The upper door of a delivery robot drops 292 mm to open, and at its left edge this piece joins it to a driven carrier that pulls with up to 43 N. From the floor under the middle of the axle (x right, y rearward, z up, door shut), the carrier's outer face is at x -194.5, with M4 threads at y -112 and -62, z 889.8 and 905.8. A fixed wall at y -169 to -166 has an upright slot, x -198.25 to -192.75, z 313 to 916; beyond it the door's bosses for 2.9 mm tapping screws end at y -233.5, at x -108 and -132, z 622 and 897.8, behind a corner of 69 mm inner radius about x -134, y -170. The door's foot must be steadied by a 24 × 24 × 4 mm felt pad at x -120, z 585, which runs on a second door's face at y -227; guests can touch the piece, and 3,000 are needed a year.

The door is held at two heights 276 mm apart, but the carrier is only at the top. So I cut one sheet with two arms, each 28 mm high, and join them by a 42 mm wide spine that stays behind the wall. Only the arms pass the slot, and the lower one still clears its end by 3 mm with the door open.

The sheet is 2 mm S355, lasered. Two 45 degree bends run across both arms and follow the door's corner. The upper arm runs back as a lug to the four carrier screws. The lower arm has a foot that reaches down behind the door and takes the felt, which leaves 0.5 mm of play to the other door.

If 43 N hang on this side alone, the lever from the door to the front carrier screws is 121 mm. That is 5.2 N m, or about 29 MPa in the drilled lug. The door's screws also lie 75.5 mm beside the sheet's plane, so the same pull can twist the upper arm with 3.2 N m. That is about 90 MPa of shear, and some 160 MPa together with the bending, under half of the 355 MPa at which S355 yields.

The corners in front of the wall are rounded and all edges brushed before zinc plating, because hands come near. Three corners behind the wall, two on the lug and one at the spine's lower end, stay square.

The part in build123d (millimetres):

```python
"""Left upper bracket."""

import math
from functools import cache
from build123d import *

WIDTH = 420
DEPTH = 490
WALL = 3
THIN = 2
SIDES = (-1, 1)
CLEAR = {3: 3.4, 4: 4.5, 5: 5.5, 6: 6.6, 8: 9}  # ISO 273 clearance holes, medium
CORNER_X, CORNER_Y, CABIN_R = 134, 170, 72  # centres and radius of the upright corners
CABIN_X = CORNER_X + CABIN_R
UPPER_DOOR_LOW = 572
UPPER_SLOT = (195.5, 5.5, 313, 916)
FRAME_FRONT = -152
RAIL_Y = -138
CARRIAGE_L = 45.4
BUFFER_Z = (277, 577, 927)
BUFFER_D = 13
UPPER_Z = BUFFER_Z[2] - (BUFFER_D + CARRIAGE_L) / 2
CARRIER_SCREW_Y = (26, 76)
CARRIER_PITCH = 16
GLIDE = (24, 24, 4)
GLIDE_R = 3
FOOT_GLIDE_Z = UPPER_DOOR_LOW + 13
UPPER_ARMS_Z = (622, UPPER_Z)
ARM_H = 28
DOOR_BOSS = 5.5
DOOR_BOSS_X = (108, 132)
X, Y, Z = Vector(1, 0, 0), Vector(0, 1, 0), Vector(0, 0, 1)
UP = (Align.CENTER, Align.CENTER, Align.MIN)
CUT = Mode.SUBTRACT
FAR = 1200


def at(point, way=Z, across=None):
    """A place whose z points along way."""
    way = Vector(way)
    return Location(Plane(point, x_dir=across if across is not None else (Y if abs(way.X) > 0.9 else X), z_dir=way))


def block(xs, ys, zs, mode=Mode.ADD):
    with Locations((sum(xs) / 2, sum(ys) / 2, sum(zs) / 2)):
        Box(abs(xs[1] - xs[0]), abs(ys[1] - ys[0]), abs(zs[1] - zs[0]), mode=mode)


def pins(points, way, d, length, mode=Mode.ADD, end_d=None):
    """Cylinders, or cones that end in end_d, from each point along way."""
    with Locations(*[at(p, way) for p in points]):
        if end_d is None:
            Cylinder(d / 2, length, align=UP, mode=mode)
        else:
            Cone(d / 2, end_d / 2, length, align=UP, mode=mode)


def holes(points, way, d, depth, end_d=None):
    pins(points, way, d, depth, CUT, end_d)


def rounded(plane, w, h, r, *centres):
    with BuildSketch(plane) as outline:
        with Locations(*(centres or [(0, 0)])):
            if r >= min(w, h) / 2:
                SlotOverall(max(w, h), min(w, h), rotation=90 * (h > w))
            elif r:
                RectangleRounded(w, h, r)
            else:
                Rectangle(w, h)
    return outline.sketch


def shape(plane, *corners):
    """A polygon on the plane; a third number rounds that corner."""
    if sum(a[0] * b[1] - b[0] * a[1] for a, b in zip(corners, corners[1:] + corners[:1])) < 0:
        corners = corners[::-1]
    with BuildSketch(plane) as outline:
        Polygon(*[c[:2] for c in corners], align=None)
        for c in corners:
            if len(c) > 2:
                fillet(outline.vertices().sort_by_distance((*c[:2], 0))[0], c[2])
    return outline.sketch


def folded(plane, t, *line):
    """The section of a sheet whose middle follows the line, bent at an inner radius of t."""
    points = [Vector(*p) for p in line]
    ways = [(b - a).normalized() for a, b in zip(points, points[1:])]
    faces = {1: [], -1: []}
    for p, a, b in zip(points, ways[:1] + ways, ways + ways[-1:]):
        mitre, turn = Z.cross(a + b) / (1 + a.dot(b)), a.cross(b).Z
        for side, corners in faces.items():
            q = p + mitre * (side * t / 2)
            corners.append((q.X, q.Y) if abs(turn) < 1e-6 else (q.X, q.Y, t if turn * side > 0 else 2 * t))
    return shape(plane, *faces[1], *faces[-1][::-1])


CARRIER_TAPS = [(y, s * CARRIER_PITCH / 2) for y in CARRIER_SCREW_Y for s in SIDES]


def door_seat(r):
    """Where a bracket lies on the bosses of the door of that corner radius."""
    return -CORNER_Y - r + WALL + DOOR_BOSS


def bracket_section(x, back, r, inset):
    """Comes forward through the slot at x, and follows the door's corner in two bends of 45 degrees, inset from its face."""
    y, slant = door_seat(r) + THIN / 2, CORNER_X + CORNER_Y + (r - inset) * math.sqrt(2)
    return folded(Plane.XY, THIN, (x, back), (x, x - slant), (slant + y, y), (DOOR_BOSS_X[0] - 8, y))


UPPER_BRACKET_Z = sum(UPPER_ARMS_Z) / 2


@cache
def make_upper_bracket():
    """The right one, with z = 0 midway between its arms, 759.9 above the floor: a spine behind the wall, and two arms; the upper has the lug for the carrier, the lower a foot for a glide."""
    z, back, spine = UPPER_Z - UPPER_BRACKET_Z, RAIL_Y + CARRIER_SCREW_Y[1] + 8, (FRAME_FRONT - 2, RAIL_Y + CARRIER_SCREW_Y[0])
    reach = UPPER_BRACKET_Z - FOOT_GLIDE_Z + GLIDE[1] / 2
    with BuildPart() as bracket:
        extrude(bracket_section(UPPER_SLOT[0], back, CABIN_R, 10.5), amount=reach, both=True)
        block((0, FAR), (-FAR, FAR), (z + ARM_H / 2, FAR), CUT)
        extrude(rounded(Plane.YZ, 200, 2 * z - ARM_H, 6, (spine[0] - 100, 0), (spine[1] + 100, 0), (spine[1] + 100, -z)), amount=WIDTH, mode=CUT)
        extrude(rounded(Plane.XZ, 200, 200, 6, (DOOR_BOSS_X[1] + 102, -z - ARM_H / 2 - 100)), amount=DEPTH, mode=CUT)
        corners = bracket.edges().filter_by(Axis.Y)
        fillet({*corners.group_by(Axis.X)[0], *corners.group_by(Axis.Z)[0]}, GLIDE_R)
        holes([(CABIN_X, RAIL_Y + y, z + v) for y, v in CARRIER_TAPS], -X, CLEAR[4], 20)
        holes([(x, door_seat(CABIN_R), s * z) for s in SIDES for x in DOOR_BOSS_X], Y, CLEAR[3], THIN)
    return bracket.part


@cache
def make_left_upper_bracket():
    return mirror(make_upper_bracket(), Plane.YZ)


result = make_left_upper_bracket()
```
